- Holds a moulded pocket handle in a 1.5 mm steel sheet, from behind. Three per instrument, 2400 a year.
- Datum: middle of the sheet's cut-out (88.6 wide, 42.6 high); depth from the outer face.
- The handle's flange lies outside. Two bosses end 31 mm deep at x ±38, y −1.5, for 2.9 mm tapping screws from behind.
- The pocket's back is open there, x ±41, y 6.6 to 18.8. Fingers must not reach the electronics behind.
- One handle sits on a drawer. There the strap passes a 96.6 × 43.6 mm window just behind the sheet, about the same middle; a plate lies above at y 22.5 and a wall 40 mm deep.
- Loads: 15 N outward on the drawer. On the cabinet, 172 N of lift acts 6.5 mm behind the sheet, tilting the handle with 1.1 N m.
- Indoors, 10 to 35 °C.

The strap must pull the handle's flange against the sheet and close the pocket's back. One U of 1.5 mm DC01 steel does both; it is laser-cut, bent twice and zinc-plated.

Its legs stand with their ends on the inside of the sheet. Each leg is 1.25 mm outside the cut-out and 1.25 mm inside the drawer's window. Feet turned outward would not pass that window, so the legs end plain.

The web lies 31.3 mm deep, 0.3 mm behind the bosses. The legs therefore bear first, and the screws draw the handle inward. If the web met the bosses first, the screws would only clamp these two together and leave the flange loose.

The web is 34 mm wide, from y −13 to 21. It covers the open back, which ends at y 18.8, and takes in the screws at y −1.5. Their holes are 3.4 mm.

CAD program (build123d, mm):

```python
"""Handle strap. The middle of the sheet's cut-out is at y = 5 here; z = 0 is the sheet's outer face, and z points outward."""

from math import copysign
from build123d import *

UP = (0, 0, 1)
DOWN = (0, 0, -1)
SIDES = (-1, 1)
CUT = Mode.SUBTRACT
UNDER = (Align.CENTER, Align.CENTER, Align.MAX)
T = 1.5
M = T / 2  # from a face to the middle of the sheet
M3_CLEAR = 3.4
HANDLE_CUT = (88.6, 42.6)
HANDLE_BOSS = (38, 3.5, -31)
STRAP_DRAW = 0.3


def at(point, way=UP, along=None):
    """A seat at that point, whose z looks the given way."""
    return Plane(point, x_dir=along, z_dir=way).location


def below(seats, depth):
    return [seat * Pos(0, 0, -depth) for seat in seats]


BOSSES = [at((s * HANDLE_BOSS[0], *HANDLE_BOSS[1:]), DOWN) for s in SIDES]


def bent(plane, middle, start, end, t=T, radius=None):
    """Sheet folded along its middle line, from start to end along the plane's axis."""
    way = copysign(1, sum(plane.z_dir))
    with BuildPart() as sheet:
        with BuildSketch(plane.offset(way * start)):
            with BuildLine():
                FilletPolyline(*middle, radius=radius or 1.5 * t)
            trace(line_width=t)
        extrude(amount=way * (end - start))
    return sheet.part


def drill(seats, d, depth=8):
    with Locations(*seats):
        Cylinder(d / 2, depth, align=UNDER, mode=CUT)


x, z = HANDLE_CUT[0] / 2 + 2, HANDLE_BOSS[2] - STRAP_DRAW - M
with BuildPart() as strap:  # its legs bear on the sheet before its web meets the bosses
    add(bent(Plane.XZ, [(-x, -T), (-x, z), (x, z), (x, -T)], -8, 26))
    drill(below(BOSSES, -T - STRAP_DRAW), M3_CLEAR)

result = strap.part
```
